A belt pulley turns a robot's tool shaft through a ball spline nut. This part links nut and pulley and runs in two bearings.

Heights are from the upper face of the nut's flange.

- Nut: flange 51 mm, four M4 screws on 40 mm from below; its 31 mm body reaches up to 43.
- Shaft: 16 mm, sliding through.
- Bearings: a matched angular contact pair, bore 40 mm, inner rings 44.6 mm over the land, at 13 to 20 and 42 to 49, with a loose spacer between.
- Pulley: stands on the upper bearing at 49; its 40 mm bore is 10 mm deep and ends in a web with four M4 screws on 29 mm.
- Housing bore: 54 mm from 1 to 10.5, then 48 mm up to 13.
- Torque 8.6 N m peak, either way.
- 120 a year; grease must stay in and dust out.

The bearings set the 40 mm journal and the nut a 31 mm bore, which leaves a 4.5 mm wall. C45 keeps that wall stiff and can be ground where the bearings sit. The sleeve is turned from bar and blackened.

A 44 mm shoulder at 13 mm carries the lower inner ring without touching its seal. A grinding wheel cannot reach into a sharp corner: it leaves a radius, and one over 0.3 mm, which is all that the ring's chamfer clears, would hold the ring off. So the journal has an undercut against the shoulder, 2 mm wide and 0.2 mm deep. The turning tool may leave a radius of up to 0.4 mm in its corner, which ends 0.2 mm above the journal, within the chamfer. The wall under it is 4.3 mm, and the ring still sits on nearly 5 of its 7 mm. The sleeve ends at 58.7 mm, 0.3 mm short of the pulley's web. The pulley's screws therefore pull on the bearings and spacer, not on the sleeve's end, and that clamps the preload.

Above 44 mm the bore narrows to 18 mm. The shaft still passes, and the thick end takes four M4 threads. The web does not touch the sleeve, so the torque passes by friction through the end faces of pulley, inner rings, spacer and shoulder, about 21 mm from the axis. At peak that takes 8.6 / 0.021 = 410 N, or 4.1 kN of clamping at a friction of 0.1. Four M4 screws of class 8.8, tightened to 3 N m, give about 16 kN.

At the bottom, a 52 mm flange gives the nut's screws their threads. It runs 1 mm inside the housing's bore, and with the step above it forms a simple labyrinth against dust.

The part in CadQuery (millimetres):

```python
"""Spline sleeve."""

import math
import cadquery as cq

PITCH = {3: 0.5, 4: 0.7, 5: 0.8, 6: 1.0, 10: 1.5}
LEAD_IN = 0.5
NIP = 0.3  # gap between the sleeve's end and the pulley's web, so that the screws clamp the bearings


def polar(radius, angle):
    return radius * math.cos(math.radians(angle)), radius * math.sin(math.radians(angle))


def ring(diameter, count, start=0):
    return [polar(diameter / 2, start + 360 * k / count) for k in range(count)]


UPPER_FLOOR = 333
NOSE_BOTTOM = 285
NOSE_BEARING_Z = NOSE_BOTTOM + 12
SLEEVE_BOTTOM, SLEEVE_TOP = 284, UPPER_FLOOR + 10 - NIP
UNDERCUT_W, UNDERCUT_DEPTH = 2, 0.2  # where the grinding wheel runs out, against the lower bearing's shoulder; corner radius 0.4 at most
SLEEVE = [(52, 10), (44, NOSE_BEARING_Z - SLEEVE_BOTTOM), (40 - 2 * UNDERCUT_DEPTH, NOSE_BEARING_Z - SLEEVE_BOTTOM + UNDERCUT_W),
          (40, SLEEVE_TOP - SLEEVE_BOTTOM)], [(31, 44), (18, SLEEVE_TOP - SLEEVE_BOTTOM)]
SPLINE_SCREWS = ring(40, 4)
PULLEY_SCREWS = ring(29, 4, 45)


def tapped(body, face, z, points, size, depth):
    return (
        body.faces(face).workplane(origin=(0, 0, z))
        .pushPoints(points).hole(size, depth)
        .pushPoints(points).hole(size - PITCH[size], depth + 2 * PITCH[size])
    )


def contour(steps, way):
    """(radius, z) along stepped diameters from z = 0 up, with a lead-in on each outer corner. way: 1 outside, -1 inside."""
    points, start = [], 0
    for k, (diameter, end) in enumerate(steps):
        r = diameter / 2
        for z, other, inward in ((start, k - 1, 1), (end, k + 1, -1)):
            proud = way * (r - steps[other][0] / 2) if 0 <= other < len(steps) else 9
            lead = min(LEAD_IN, 0.2 * (end - start) + 0.05, 0.3 if proud < 1.5 else 9)
            corner = [(r - way * lead, z), (r, z + inward * lead)][::inward] if proud > 0.5 else [(r, z)]
            points += corner
        start = end
    return points


def section(outside, inside):
    """Half section of a turned piece, from its steps (diameter, up to z)."""
    return cq.Workplane("XZ").polyline(contour(outside, 1) + contour(inside, -1)[::-1]).close()


def make_spline_sleeve():
    sleeve = section(*SLEEVE).revolve(360, (0, 0, 0), (0, 1, 0))
    sleeve = tapped(sleeve, "<Z", 0, SPLINE_SCREWS, 4, 6.3)
    return tapped(sleeve, ">Z", SLEEVE_TOP - SLEEVE_BOTTOM, PULLEY_SCREWS, 4, 9)


result = make_spline_sleeve()
```
